Lift-off cabinet doors need something to shut against. This stop does that, and one stop on each door also holds a magnet that keeps the unlatched door upright.

- The closed door's rear edge lies 26.2 mm behind the frame's face; the stop's front meets it there.
- On most doors it is welded to the flat underside of the frame's head. On four places it is welded to the rear face of a 25 mm square bar, which lies in that same 26.2 mm plane.
- The magnet has an M6 stud and pulls with 135 N. Under a flat head its axis is 42 mm down; on the bar it is 18 mm below the bar.
- 4400 a year, indoors.

One shape has to suit two kinds of frame, so I make an angle from 3 mm S235, cut by laser and folded once. It is 36 mm wide.

The upright leg is 55 mm long and the foot 22 mm. Under a flat head, the foot is welded up against it and the leg hangs down. On the square bar, the leg itself laps 24 mm up the rear face and is welded there. The M6 thread, 42 mm below the foot's top, then comes 18 mm below the bar as required.

The magnet's 135 N acts 39 mm below the foot's inner face. That bends the leg with 5.3 N m; over a section modulus of 54 mm³ this is about 98 MPa, well under the steel's 235, with a deflection near 0.2 mm. Three millimetres also gives the M6 stud three full threads. The thread is masked for powder coating.

CAD program (FreeCAD, mm):

```python
"""Door stop. An angle under the flat head of a door's opening, or on the rear face of a square bar.

y points up and z away from the door: y = 0 is the foot's top, z = 0 the leg's front, which the door meets.
"""

import math

import FreeCAD as App
import Part
from FreeCAD import Vector

PLATE = 3
DOOR_STOP = (36, 55, 22)
DOOR_STOP_EYE = 42


def folded(x, high, foot, t):
    """Section of a folded sheet, in the plane at x: the inner radius is t."""
    r = 2 * t
    near, far = r * math.sqrt(0.5), t * math.sqrt(0.5)
    a = Vector(x, -high, 0)
    b = Vector(x, -r, 0)
    c = Vector(x, 0, r)
    d = Vector(x, 0, foot)
    e = Vector(x, -t, foot)
    f = Vector(x, -t, r)
    g = Vector(x, -r, t)
    h = Vector(x, -high, t)
    edges = [
        Part.LineSegment(a, b).toShape(),
        Part.Arc(b, Vector(x, -r + near, r - near), c).toShape(),
        Part.LineSegment(c, d).toShape(),
        Part.LineSegment(d, e).toShape(),
        Part.LineSegment(e, f).toShape(),
        Part.Arc(f, Vector(x, -r + far, r - far), g).toShape(),
        Part.LineSegment(g, h).toShape(),
        Part.LineSegment(h, a).toShape(),
    ]
    return Part.Face(Part.Wire(edges))


w, high, foot = DOOR_STOP
part = folded(-w / 2, high, foot, PLATE).extrude(Vector(w, 0, 0))
part = part.cut(Part.makeCylinder(6 / 2, PLATE + 2, Vector(0, -DOOR_STOP_EYE, -1)))

result = part
Part.show(result)
```
